A twin-boom aircraft's tail boom plugs in under its left wing. You design the socket that joins them, 50 a year. Datum: the boom's axis, with x = 0 at its front end and forward positive.

**Boom:** 30 mm across, cross holes for M5 bolts at x -25 and -90. Its end carries a 16 x 8 mm plug, 2.5 mm above the axis, and a 5 mm prong 8.5 mm below it. The mating electrical socket is 8 mm deep.

**Wing:** its underside passes 16 to 20 mm above the axis, pitched 3° nose-up, with the trailing edge at x -143. Two plywood ribs stand 34 mm apart, centred over the boom. Between them x -60 to +68 is free. Leads cross both ribs through slots 30 mm long and 14 mm high, centred at x +36 and 40 mm above the axis. Some of them come down from there to the plug.

The tail pushes up or down with 69 N, 952 mm behind the boom's front end. The socket lies in the airstream. The boom must come off for repair.

Bending from the boom has to reach the two ribs. A tongue 106 mm long and 33.6 mm wide rises between them and is glued to both. About its middle the tail makes 69 × 962 = 66 N m. Spread over its two sides, which meet the ribs over at least 28 mm of height except at a window for the leads, that is under 1 MPa in the glue.

The boom enters 152 mm deep into a 30.4 mm bore, so the 0.4 mm of play allows little droop. The barrel is 38 mm across, with flat seats for the two M5 bolts, and tapers to a point ahead. A pylon fills the gap to the wing.

At the bore's end are a window for the electrical socket and a coned hole that catches the prong first. A chamber beyond leads up through the hollow tongue for the wires.

This shape, with inside cavities, is printed in PA12 powder and painted.

The part in CadQuery (millimetres):

```python
"""Boom socket left. x runs forward, y to the left and z up; the boom's axis lies at y = 415 and z = 371, and its front end at x = 240."""

import math
import cadquery as cq

WING_ROOT = (406, 105, 411.5)
INCIDENCE, ANHEDRAL = 3, 0.75
PANEL, ROOT_CHORD, TIP_CHORD = 1175, 333, 245
WING_THICK, WING_CAMBER = 0.15, 0.03
EDGE = 1.3  # half the thickness of a trailing edge
SPAR_Z = 7.5
SOCKET_DEPTH = 8
WING_LEAD_X = -130  # cable way through the ribs
BOOM_Y = 415
BOOM_Z = 371
BOOM_D = 30
BOOM_X = (-735, 240)
BOOM_PLAY = 0.4  # on the diameter
TAIL_PLUG_W, TAIL_PLUG_H, TAIL_PLUG_Z = 16, 8, 2.5  # the plug in each end of a boom, above its axis
PRONG_D = 5
PRONG_Z = -8.5
SOCKET_X, SOCKET_D, BOOM_BOLT_X, BOOM_BOLT_SEAT = 88, 38, (150, 215), 17.5
TONGUE_X, TONGUE_W = (-209, -103), 33.6  # the socket's root between the boom ribs
PITCH = cq.Location((0, 0, 0), (0, 1, 0), -INCIDENCE)
WING = cq.Location(WING_ROOT) * cq.Location((0, 0, 0), (1, 0, 0), -ANHEDRAL) * PITCH
LOW = (True, True, False)
SIDES = (1, -1)  # left, right


def cos(degrees):
    return math.cos(math.radians(degrees))


def foil_point(t, half, camber, side, inset):
    """Height of an aerofoil's upper (1) or lower (-1) surface at the share t of its chord."""
    thick = 10 * half * (0.2969 * t ** 0.5 - 0.126 * t - 0.3516 * t ** 2 + 0.2843 * t ** 3 - 0.1036 * t ** 4)
    mean = camber * (1 - ((t - 0.4) / (0.4 if t < 0.4 else 0.6)) ** 2)
    return mean + side * (thick + EDGE * t - inset * math.tanh(4 * t ** 0.5))


def chord(y):
    return ROOT_CHORD + (TIP_CHORD - ROOT_CHORD) * y / PANEL


def wing_section(y, inset=0.0):
    c = chord(y)
    shares = [1 - cos(4.5 * k) for k in range(21)]
    upper, lower = [
        [
            cq.Vector(-inset + (2 * inset - c) * t, y, foil_point(t, WING_THICK * c / 2, WING_CAMBER * c, side, inset))
            for t in shares
        ]
        for side in SIDES
    ]
    return cq.Wire.assembleEdges([
        cq.Edge.makeSpline(upper, parameters=list(range(21))),
        cq.Edge.makeLine(upper[-1], lower[-1]),
        cq.Edge.makeSpline(lower, parameters=list(range(21))),
    ])


def wing_body(y0, y1, inset=0.0):
    return cq.Solid.makeLoft([wing_section(y, inset) for y in (y0, y1)], True)


def rib_place(y):
    """A rib stands square to the y axis, and has the wing's incidence."""
    return cq.Location((WING * cq.Location((0, y, 0))).toTuple()[0]) * PITCH


FIT = 0.2  # play of the electrical socket in its window
BOOM_SPAN = BOOM_Y - WING_ROOT[1]

r, front = SOCKET_D / 2, BOOM_X[1]
x0, x1 = TONGUE_X
axis = (0, BOOM_Y, BOOM_Z)

socket = (
    cq.Workplane("XY", origin=axis)
    .moveTo(front + 105, 0)
    .lineTo(SOCKET_X, 0)
    .lineTo(SOCKET_X, r - 1)
    .lineTo(SOCKET_X + 1, r)
    .lineTo(front + 35, r)
    .spline([(front + 85, 0.62 * r), (front + 105, 0)], tangents=[(1, 0), (0.3, -1)], includeCurrent=True)
    .close()
    .revolve(360, (0, 0), (1, 0))
)
pylon = (
    cq.Workplane("XY", origin=(205, BOOM_Y, BOOM_Z + 4))
    .box(170, SOCKET_D - 2, 22, centered=LOW)
    .edges("|Z")
    .fillet(12)
)
socket = socket.union(pylon).cut(cq.Workplane(obj=wing_body(BOOM_SPAN - 40, BOOM_SPAN + 40, -0.16).moved(WING)))
socket = socket.cut(
    cq.Workplane("XY", origin=(SOCKET_X + 9, BOOM_Y, BOOM_Z + r - 1.5)).box(18, 2 * r, 2.5, centered=LOW)
)  # under the trailing edge

# The tongue
rib = cq.Workplane(cq.Plane(rib_place(BOOM_SPAN)))
tongue = (
    rib.workplane(offset=-15)
    .center((x0 + x1) / 2, 0)
    .placeSketch(cq.Sketch().rect(x1 - x0, TONGUE_W).vertices().fillet(3))
    .extrude(35)
)
socket = (
    socket.union(tongue)
    .cut(rib.pushPoints([(x0 + 23, 0, -6)]).box(41, TONGUE_W - 5, 30, centered=LOW))
    .cut(rib.pushPoints([(x1 - 32, 0, -22)]).box(54, 18, 20, centered=LOW))  # down to the chamber ahead of the boom
    .cut(rib.pushPoints([(x1 - 32, 0, -6)]).box(58, TONGUE_W - 5, 30, centered=LOW))
    .cut(rib.pushPoints([(WING_LEAD_X, 0, SPAR_Z + 3)]).box(30, 40, 14))
)

# The boom's seat, the window for the socket of its plug, the hole for its prong, and a chamber for the leads
seat = (BOOM_D + BOOM_PLAY) / 2
bore = (
    cq.Workplane("XY", origin=axis)
    .polyline([(SOCKET_X, 0), (SOCKET_X, seat + 0.4), (SOCKET_X + 0.8, seat), (front, seat), (front, 0)])
    .close()
    .revolve(360, (0, 0), (1, 0))
)
end = cq.Workplane("YZ", origin=(front, BOOM_Y, BOOM_Z))
window = end.center(0, TAIL_PLUG_Z).rect(TAIL_PLUG_W + FIT, TAIL_PLUG_H + FIT).extrude(SOCKET_DEPTH)
prong = end.center(0, PRONG_Z).circle((PRONG_D + 0.5) / 2).extrude(SOCKET_DEPTH)
funnel = cq.Solid.makeCone(
    PRONG_D / 2 + 1.2, PRONG_D / 2, 1.2, cq.Vector(front, BOOM_Y, BOOM_Z + PRONG_Z), cq.Vector(1, 0, 0)
)
chamber = end.workplane(offset=SOCKET_DEPTH).circle(12.5).extrude(47)
socket = socket.cut(bore).cut(window).cut(prong).cut(cq.Workplane(obj=funnel)).cut(chamber)

bolts = [(x, 0) for x in BOOM_BOLT_X]
across = cq.Workplane("XZ", origin=axis)
socket = socket.cut(across.pushPoints(bolts).circle(5.3 / 2).extrude(30, both=True))
for side in SIDES:
    socket = socket.cut(
        across.workplane(offset=-side * BOOM_BOLT_SEAT).pushPoints(bolts).circle(6).extrude(-side * 5)
    )

result = socket
```
